A swinging brush arm is parked by a push-push latch: a springy finger on the fixed housing follows a heart-shaped cam on the arm.

Datum: the arm's pivot axis, z from the module's underside.
- Post on the housing at (-2.6, 20.8), 4.0 to 4.1 mm across, z 14.6 to 19.6, closed by a 5.8 mm screw head.
- Fork with a 0.8 mm slot from (2.1, 21.6) to (3.6, 20.9), for wire centred at z 15.3.
- Cam from z 15.8 to 18. Its notch holds the finger at (-11.9, 11.5); free, the finger stands at (-9.8, 9.8).
- The cam swings the finger 22° one way and 7° the other.
- Parked, the arm pulls with 2.7 N. A rib 0.3 mm behind the finger takes anything more.
- Housing underside at z 19.6.
- Damp and dust; 1,000,000 a year.

Coil, arm and finger can be one bent wire, so the latch needs no pivot of its own. Stainless 301 resists the damp. The wire is 0.7 mm: it fits the fork's slot with 0.1 mm to spare, and at 22° the coil gives about 12 mN m and 360 MPa, modest for spring wire.

The coil has 4.25 turns at 4.9 mm mean diameter. That leaves 4.2 mm inside, free on the post. The quarter turn sets the tail square to the long leg, and the tail, 6 mm long, passes through the fork.

The finger is 13.2 mm from the post. In the notch the arm's pull then runs almost along the leg, so the 2.7 N stretches the wire instead of turning the coil. The leg runs at z 19.1, clear of the cam and 0.15 mm under the housing. It bends down at 1 mm radius into a finger that ends at z 16.2. That engages 1.8 mm of the cam and clears the cam's floor by 0.4 mm.

The model, in CadQuery:

```python
"""Latch spring. A tail, a coil and a long leg that ends in the finger."""

import math
import cadquery as cq


def polar(r, angle, about=(0, 0)):
    return (about[0] + r * math.cos(math.radians(angle)), about[1] + r * math.sin(math.radians(angle)))


def bearing(a, b):
    return math.degrees(math.atan2(b[1] - a[1], b[0] - a[0]))


def corner(a, ra, b, rb):
    """The point ra from a and rb from b, on the right of the line from a to b."""
    span = math.dist(a, b)
    return polar(ra, bearing(a, b) - math.degrees(math.acos((ra * ra + span * span - rb * rb) / (2 * ra * span))), a)


PIVOT = (0, 0)
LATCH_POST = polar(21, 97)
LATCH_WIRE_D, LATCH_COIL_R, LATCH_TURNS, LATCH_PITCH, LATCH_BEND_R = 0.7, 2.45, 4.25, 0.9, 1
LATCH_L, LATCH_TAIL, LATCH_Z = 13.2, 6, (16.2, 19.1)  # post to finger; tail; the finger's foot and the long leg's height
LATCH_REST_R = 13.9  # the free finger from the pivot; the cam works with 0.6 more or less
LATCH_FINGER = corner(LATCH_POST, LATCH_L, PIVOT, LATCH_REST_R)
LATCH_HEADING = bearing(LATCH_POST, LATCH_FINGER) + math.degrees(math.asin(LATCH_COIL_R / LATCH_L))
LATCH_TAIL_HEADING = LATCH_HEADING - 360 * LATCH_TURNS + 180
LATCH_COIL_Z = LATCH_Z[1] - LATCH_TURNS * LATCH_PITCH


def latch_tail(along):
    return polar(along, LATCH_TAIL_HEADING, polar(LATCH_COIL_R, LATCH_TAIL_HEADING + 90, LATCH_POST))


def swept_wire(path, d):
    section = cq.Plane(origin=path.startPoint(), normal=path.tangentAt(0))
    return cq.Workplane(section).circle(d / 2).sweep(path, transition="transformed")


foot, leg_z = LATCH_Z
coil = (
    cq.Wire.makeHelix(LATCH_PITCH, leg_z - LATCH_COIL_Z, LATCH_COIL_R)
    .moved(cq.Location(cq.Vector(*LATCH_POST, LATCH_COIL_Z), cq.Vector(0, 0, 1), LATCH_TAIL_HEADING + 90))
    .Edges()[0]
)
ahead, astern = (cq.Vector(*polar(1, way)) for way in (LATCH_HEADING, LATCH_TAIL_HEADING))
coil_start, coil_end = coil.startPoint(), coil.endPoint()

tail_end = coil_start + astern
tail = cq.Edge.makeLine(cq.Vector(*latch_tail(LATCH_TAIL), LATCH_COIL_Z), tail_end)
tail_spline = cq.Edge.makeSpline([tail_end, coil_start], tangents=[astern * -1, coil.tangentAt(0)])

leg_start = coil_end + ahead
leg = cq.Edge.makeSpline([coil_end, leg_start], tangents=[coil.tangentAt(1), ahead])
bend_start = cq.Vector(*LATCH_FINGER, leg_z) - ahead * LATCH_BEND_R
bend_end = cq.Vector(*LATCH_FINGER, leg_z - LATCH_BEND_R)
reach = cq.Edge.makeLine(leg_start, bend_start)
bend = cq.Edge.makeTangentArc(bend_start, ahead, bend_end)
finger = cq.Edge.makeLine(bend_end, cq.Vector(*LATCH_FINGER, foot))

path = cq.Wire.assembleEdges([tail, tail_spline, coil, leg, reach, bend, finger])
result = swept_wire(path, LATCH_WIRE_D)
```
